The blade spindle of a rotary mower bolts to the underside of a deck of 4 mm steel sheet, which is too weak for it alone. A local reinforcement is wanted between deck and spindle housing.

Positions are from the spindle's axis:
- Steel ribs stand under the deck, before and behind, with their faces at 75 mm.
- The housing passes through with a body of 78 mm, and bears on the part with a flange of 140 mm.
- Four M10 bolts on a circle of 112 mm, at 45 degrees to the ribs, go through deck and part into that flange.
- If a blade is lost at speed, 6.5 kN turns with the spindle, 135 mm below the flange's face.
- Underneath it is wet, and cuttings fly.
- 300 a year.

A lost blade tilts the housing with 6.5 kN × 0.135 m = 880 N m. The flange's edge presses on one side and the bolts pull on the other, 110 mm apart, with 8 kN. From the bolts to the rib the plate spans 35 mm, and about 150 mm of its width takes part.

At 8 mm that makes 8,000 × 35 / (150 × 8²/6) = 175 N/mm², below the 235 of S235. The 4 mm deck alone would see four times as much and fold.

The plate is 149.6 mm long, so that it drops between the ribs and can be welded to both. It is 240 mm wide, 50 mm beyond the flange on each side. The hole of 78.4 and four of 11 are laser-cut with the outline. It is tumbled, welded in and coated with the deck.

CAD program (build123d, mm):

```python
"""Spindle doubler."""

import math
from build123d import *

CLEAR = {3: 3.4, 4: 4.5, 5: 5.5, 6: 6.6, 8: 9, 10: 11, 12: 13, 16: 17}  # clearance holes


def sin(degrees):
    return math.sin(math.radians(degrees))


def cos(degrees):
    return math.cos(math.radians(degrees))


def ring(diameter, count, start=0):
    """Places on a bolt circle."""
    return [(diameter / 2 * cos(start + 360 * k / count), diameter / 2 * sin(start + 360 * k / count)) for k in range(count)]


RIB_XS = (-304, -148, -70)
RIB_T = 6
DOUBLER_T, DOUBLER_W = 8, 240  # carries the spindle between two ribs
HOUSING_D = 78
HOUSING_BOLTS = ring(112, 4, 45)


def holes(diameter, places):
    """Round holes in the open sketch."""
    with Locations(*places):
        Circle(diameter / 2, mode=Mode.SUBTRACT)


with BuildPart() as plate:
    with BuildSketch():
        RectangleRounded(RIB_XS[1] - RIB_XS[0] - RIB_T - 0.4, DOUBLER_W, 6)
        holes(HOUSING_D + 0.4, [(0, 0)])
        holes(CLEAR[10], HOUSING_BOLTS)
    extrude(amount=DOUBLER_T)

result = plate.part
```
